- A light band round a robot's body shows its state to people in the aisle.
- Datum: the body's centre and the floor. Covers above end at 273 mm. Their outer line is 252 mm to each side at the corners and 256.6 at mid-side, 285 ahead and 273 behind at the middle, with corner radii of 33 mm in front and 95 mm behind; the sides bow out slightly.
- The band must be flush with that line. It starts and ends at a tower on the left, 123 mm ahead of and 163 mm behind the centre.
- A 5 mm deck, its underside at 256 mm, has its edge 4.1 mm inside the covers' line.
- A laser scanner looks out at 248 mm; nothing may hang below 255 mm.
- An LED strip, 10 wide, 2 thick and 8 W in all, sticks to the band's inside above the deck.
- Wiped daily. 170 a year.

One strip without joints gives an even line of light, so the band is a single piece about 1.7 m long. Opal acrylic passes and spreads the light and takes wiping. At 8 W over that length the LEDs barely warm it.

The 4 mm thickness fills the step between the covers' line and the deck's edge, less a 0.1 mm glue line. The deck's edge then both shapes and holds it.

From the left front corner to the tower the band has the side's bow, 4.6 m in radius. If it ran straight for those 120 mm, its end would stand 1.5 mm outside the covers' line and 1.5 mm off the deck's edge. The bow brings the end in by 1.4 mm, to 0.1 mm from each, so the bending form must have it too.

It is laser cut flat and bent hot over a form. Bent cold round the front corners, its skin would stretch by 2 / 31, or 6 percent, which acrylic doesn't survive.

The band is 16.7 mm high. It starts level with the deck's underside, 8 mm above the laser's plane, and leaves 0.3 mm under the covers so that they don't rest on it.

The part in FreeCAD (millimetres):

```python
"""Status band."""

import math
import FreeCAD as App
import Part
from FreeCAD import Vector

SIDE_CROWN, REAR_CROWN, FRONT_CROWN, HOOD_CROWN = 2.5, 4, 5, 21  # degrees at which each crowned side ends
BAND_Z, BAND_H, BAND_T, BAND_FLAT = 256, 17, 4, 8
LOWER = ((273, 252, 285, -273, 33, 95), (654, 226, 246, -247, 33, 88))
HOOD = ((656, 226, 287, -247, 30, 88), (1008, 202, 189, -250, 52, 72))
TOWER_Y = -20
TOWER_HALF = 143


def sin(a):
    return math.sin(math.radians(a))


def cos(a):
    return math.cos(math.radians(a))


def tan(a):
    return math.tan(math.radians(a))


def outline(corners):
    """A face through corners (x, y) or (x, y, radius)."""
    points, ends = [Vector(c[0], c[1], 0) for c in corners], []
    for k, c in enumerate(corners):
        p = points[k]
        a, b = (points[k - 1] - p).normalize(), (points[(k + 1) % len(points)] - p).normalize()
        r, half = (c[2] if len(c) > 2 else 0), math.degrees(a.getAngle(b)) / 2
        ends.append((p + a * (r / tan(half)), p + (a + b).normalize() * (r / sin(half) - r), p + b * (r / tan(half))) if r else (p, None, p))
    edges = []
    for k, (start, mid, end) in enumerate(ends):
        if (start - ends[k - 1][2]).Length > 1e-5:
            edges.append(Part.LineSegment(ends[k - 1][2], start).toShape())
        if mid is not None:
            edges.append(Part.Arc(start, mid, end).toShape())
    return Part.Face(Part.Wire(edges))


def strip(path, t, r=None):
    """The section of a bent strip that lies left of the path. A corner's third number, or r, is its inner radius."""
    points, near, far = [Vector(c[0], c[1], 0) for c in path], [], []
    for k, (p, c) in enumerate(zip(points, path)):
        a = (p - points[k - 1] if k else points[1] - p).normalize()
        b = (points[k + 1] - p).normalize() if k < len(points) - 1 else a
        q = p + Vector(-a.y - b.y, a.x + b.x, 0) * (t / (1 + a.dot(b)))
        turn, inner = a.cross(b).z, c[2] if len(c) > 2 else r or t
        near.append((p.x, p.y, 0 if abs(turn) < 1e-9 else inner + t * (turn > 0)))
        far.append((q.x, q.y, 0 if abs(turn) < 1e-9 else inner + t * (turn < 0)))
    return outline(near + far[::-1])


def plan_at(rows, z):
    f = (z - rows[0][0]) / (rows[1][0] - rows[0][0])
    return [a + (b - a) * f for a, b in zip(*rows)][1:]


def plan_corners(rows, z, inset=0, flat=0):
    """Eight tangent arcs, anticlockwise from the middle of the left side: four crowned sides and four corners."""
    half, front, rear, rf, rr = plan_at(rows, z)
    crown = HOOD_CROWN if rows is HOOD else FRONT_CROWN
    slant = math.hypot(1, (rows[1][2] - rows[0][2]) / (rows[1][0] - rows[0][0]))
    half, ends = half - inset, []
    for reach, r, a in ((front - inset * slant, rf - inset, crown), (-rear - inset, rr - inset, REAR_CROWN)):
        x = half - r * cos(SIDE_CROWN) + r * sin(a)
        y, leg = reach - x * tan(a / 2), r * tan((90 - a - SIDE_CROWN) / 2)
        ends.append(((0, y + x * tan(a), x / sin(a) - flat / tan(a)), (x + leg * cos(a), y - leg * sin(a), r), y - r * cos(a) + r * sin(SIDE_CROWN)))
    (nose, (fx, fy, fr), y1), (tail, (bx, by, br), y0) = ends
    side = (half + (y1 + y0) / 2 * tan(SIDE_CROWN), (y1 - y0) / 2, (y1 + y0) / 2 / sin(SIDE_CROWN) - flat / tan(SIDE_CROWN))
    return [(-side[0], *side[1:]), (-bx, -by, br), (0, -tail[1], tail[2]), (bx, -by, br), side, (fx, fy, fr), nose, (-fx, fy, fr)]


def band_path(inset):
    """The status band's line, from the tower's rear face round to its front face."""
    corners = plan_corners(LOWER, LOWER[0][0], inset, BAND_FLAT)
    (sx, sy, sr), (bx, by, _) = corners[:2]
    y0, y1 = TOWER_Y - TOWER_HALF, TOWER_Y + TOWER_HALF
    # The front length follows the left side's bow, an arc about (cx, sy), as far as the tower
    cx, end = sx + sr / cos(SIDE_CROWN), math.degrees(math.asin((y1 - sy) / sr))
    mid, reach = (SIDE_CROWN + end) / 2, sr / cos((SIDE_CROWN - end) / 2)
    bow = (cx - reach * cos(mid), sy + reach * sin(mid), sr)
    return [(bx + (sx - bx) * (y0 - by) / (sy - by), y0), *corners[1:], bow, (cx - sr * cos(end), y1)]


inset = 0
t = BAND_T
z = BAND_Z
high = BAND_H - 0.3

section = strip(band_path(inset + t)[::-1], t)
section.translate(Vector(0, 0, z))
ring = section.extrude(Vector(0, 0, high))

result = ring
Part.show(result)
```
